One frame in the tail cone of a drone's fuselage keeps the thin lower shell in shape at station 795 mm. There the shell's inside is 50.7 mm to each side of the centre line at the parting plane and 42.5 mm deep. The curve is nearly elliptical and narrows aft, by about 0.12 mm a side and 0.07 mm in depth for each millimetre. A flat 4 mm deck lies centred on the parting plane, with a slot 5.2 mm across and 3.2 mm fore and aft at 44 mm to each side. Two 4 mm power leads pass 12 mm below the parting plane, about 20 mm off centre, and rainwater must be able to run forward along the belly. No fitting loads the frame; it resists hands that grip the shell, from -20 to 40 °C. We need 60 a year.

The frame only has to hold a curve, so stiffness for little mass matters more than strength. I cut it by laser from 3 mm birch plywood, which also fits the deck's slots, and varnish it against damp, leaving the bonding faces bare.

It is a rim about 12 mm deep that follows the shell, and the open middle lets the power leads through. A laser cuts square edges but the shell tapers, so I take the outline at the smaller, aft face. There it leaves 0.15 mm for glue; at the front face the gap is wider by some 0.37 mm at the sides and 0.22 mm at the belly.

The rim stops at the deck's underside. Two tabs, 5 mm wide, rise 1.9 mm into the deck's slots and locate the frame while the glue sets. At the lowest point a notch of 7 mm diameter, a little over 3 mm high, lets water past.

CAD program (CadQuery, mm):

```python
"""Former E."""

import math
import cadquery as cq

FAR = 2000  # longer than any piece
SHELL = 1
BOND = 0.1  # glue round ribs, spars and spigots
DRAFT = 3  # of the forming tools
PLY = 3
POD_END = 1075
POD_ROWS = ((0, 0, 0, 0, 2, 2), (10, 25, 14, 14, 2.1, 2.1), (35, 45, 25, 28, 2.2, 2.2), (80, 64, 36, 44, 2.2, 2.3), (135, 75, 43, 56, 2.2, 2.5), (200, 80, 48, 66, 2.2, 2.9),
            (300, 84, 54, 74, 2.2, 3.6), (430, 85, 58, 78, 2.2, 4.6), (530, 83, 58, 80, 2.2, 4.6), (630, 74, 55, 72, 2.2, 4), (760, 56, 46, 55, 2.2, 3), (900, 41, 37, 40, 2.1, 2.3), (POD_END, 33, 33, 33, 2, 2))
FORMERS = (131, 280, 436, 660, 795, 940, 1048)
LIMBER_D = 7
SHEER_T = 4
SHEER_RAIL = 14
TAB_W = 5
TAB_IN = 8


def glide(rows, t):
    """The row at t, on curves that pass through the given rows and never overshoot them."""
    rates = [[(v - u) / (b[0] - a[0]) for u, v in zip(a, b)] for a, b in zip(rows, rows[1:])]
    slopes = [rates[0], *([2 * p * q / (p + q) if p * q > 0 else 0 for p, q in zip(a, b)] for a, b in zip(rates, rates[1:])), rates[-1]]
    k = min(max(sum(r[0] <= t for r in rows) - 1, 0), len(rows) - 2)
    h = rows[k + 1][0] - rows[k][0]
    f = (t - rows[k][0]) / h
    return [(1 + 2 * f) * (1 - f) ** 2 * a + f * (1 - f) ** 2 * h * p + f * f * (3 - 2 * f) * b + f * f * (f - 1) * h * q for a, b, p, q in zip(rows[k], rows[k + 1], slopes[k], slopes[k + 1])]


def arch(plane, half, high, fullness, draft=0):
    """Half a rounded section, from +x over to -x, closed along the base; a negative high hangs below it."""
    lean = math.tan(math.radians(draft)) * abs(high)
    fine = []
    for k in range(401):
        c, rise = math.cos(k * math.pi / 400), abs(math.sin(k * math.pi / 400)) ** (2 / fullness) * (0 < k < 400)
        fine.append(cq.Vector((half - lean * rise) * math.copysign(abs(c) ** (2 / fullness), c), high * rise, 0))
    run = [0]
    for a, b in zip(fine, fine[1:]):
        run.append(run[-1] + (b - a).Length)
    points = [fine[0]]
    for k in range(1, 16):
        s = run[-1] * k / 16
        i = sum(r <= s for r in run) - 1
        points.append(fine[i] + (fine[i + 1] - fine[i]) * ((s - run[i]) / (run[i + 1] - run[i])))
    points.append(fine[-1])
    ways = [cq.Vector(-lean, up * high, 0).normalized() * (run[-1] / 16) for up in (1, -1)]
    return plane.spline(points, tangents=ways, parameters=list(range(17)), scale=False).close()


def pod_row(y, wall=0):
    """Station, half width, depth, height and fullness of the surface that lies wall inside the pod's."""
    table = [(math.sqrt(r[0]), *r[1:]) for r in POD_ROWS]
    row, ahead = (glide(table, math.sqrt(s))[1:] for s in (y, y + 0.01))
    slopes = [(b - a) / 0.01 for a, b in zip(row[:3], ahead)]
    shift = wall * math.sin(math.atan(sum(slopes) / 3))
    return (y + shift, *(v + m * shift - wall * math.hypot(1, m) for v, m in zip(row, slopes)), *row[3:])


def pod_slab(y, wall, at, length):
    """The lower half section at station y, laid at station at and extruded aft."""
    _, half, depth, _, below, _ = pod_row(y, wall)
    return arch(cq.Workplane("XZ", origin=(0, at, 0)), half, -depth, below, DRAFT).extrude(-length)


y = FORMERS[4]
wall = SHELL + 1.5 * BOND
web = SHEER_RAIL - 2
_, half, depth, *_ = pod_row(y)
tab_x = round(half) - TAB_IN

# A rib that follows the shell, clear of the deck on the parting plane
frame = (
    pod_slab(y + PLY / 2, wall, y - PLY / 2, PLY)
    .cut(pod_slab(y, wall + web, y - PLY, 2 * PLY))
    .cut(cq.Workplane("XY").box(FAR, 2 * FAR, SHEER_T))
)

limber = cq.Workplane("XZ", origin=(0, y, SHELL - depth)).circle(LIMBER_D / 2).extrude(PLY, both=True)
frame = frame.cut(limber)

tabs = (
    cq.Workplane("XY", origin=(0, y, -(BOND + SHEER_T / 2) / 2))
    .pushPoints([(tab_x, 0), (-tab_x, 0)])
    .box(TAB_W, PLY, SHEER_T / 2 - BOND)
)
result = frame.union(tabs)
```
